Carries a half-round barrel plate on a carousel's post, at a height the owner can change.

- Datum: the post's axis, at the underside of the barrel plate; y points toward the plate's side.
- Post: 30 mm steel tube, painted.
- Plate: 4 mm aluminium, two M5 screws from above at x = ±32, y = 11.
- Opposite: a clamp bearing on the post at y = −15. Two M6 screws at x = ±26, 20 mm below the datum, draw it toward this part, at 3 N m each.
- Load: 100 N down on the plate's edge, 255 mm from the axis.
- Room: 85 mm round the axis, then barrels; 65 mm downward, to the other plate.
- 600 a year, indoors.

Two supports on the post, well apart in height, resist tilting best. A bent channel gives them: two flanges, 40 mm apart over all, each notched to a radius of 15.25 mm for the post, joined by a web at y = 28. The edge load makes 25.5 N m, or about 690 N at each flange. The screws pull about 3 / (0.2 × 0.006) = 2,500 N each, so each flange is pressed on with 2,500 N and stays seated.

The flanges stop at y = 2, short of half the post, so the notches can go onto it from the side. At the bare post's radius of 15 mm they wouldn't come home: with some 0.07 mm of paint on post and collar alike, the flange tips would catch the post about 0.9 mm too early. At 15.25 mm the painted notch has a radius of 15.18 mm, against the painted post's 15.07 mm, and seats.

The screws bend the channel across its 52 mm span. Behind the notch only 12.75 mm of depth is left, and the stress there reaches about 277 MPa. S235 would yield; 3 mm S355 does not. The part is laser-cut, tapped M5 in its top flange, bent, and powder coated.

CAD program (CadQuery, mm):

```python
"""Collar. Carries a barrel plate; its notched flanges are drawn onto the post by the clamp's two screws."""

import cadquery as cq

T = 3                                   # sheet thickness
POST_D = 30
NOTCH_D = POST_D + 0.5                  # room for the paint on post and collar
COLLAR_L, COLLAR_H, COLLAR_BACK, COLLAR_GAP = 90, 40, 28, 2
CLAMP_SPAN = 52
RACK_SCREWS = [(s * 32, 11) for s in (-1, 1)]


def channel(web, tip):
    """The bent channel below z = 0, not yet notched; web and tip are the y of the web's outside and of the flanges' tips."""
    inside = (
        cq.Workplane("XY", origin=(0, tip, T - COLLAR_H))
        .box(COLLAR_L, web - T - tip, COLLAR_H - 2 * T, centered=(True, False, False))
        .edges("|X and >Y").fillet(T)
    )
    return (
        cq.Workplane("XY", origin=(0, tip, -COLLAR_H))
        .box(COLLAR_L, web - tip, COLLAR_H, centered=(True, False, False))
        .edges("|X and >Y").fillet(2 * T)
        .cut(inside)
        .edges("|Z and <Y").fillet(5)
        .copyWorkplane(cq.Workplane("ZX", origin=(0, web, -COLLAR_H / 2)))
        .pushPoints([(0, s * CLAMP_SPAN / 2) for s in (-1, 1)])
        .hole(6.6, T)
    )


result = (
    channel(COLLAR_BACK, COLLAR_GAP)
    .copyWorkplane(cq.Workplane("XY"))
    .hole(NOTCH_D)
    .copyWorkplane(cq.Workplane("XY"))
    .pushPoints(RACK_SCREWS)
    .hole(5, T)
)
```
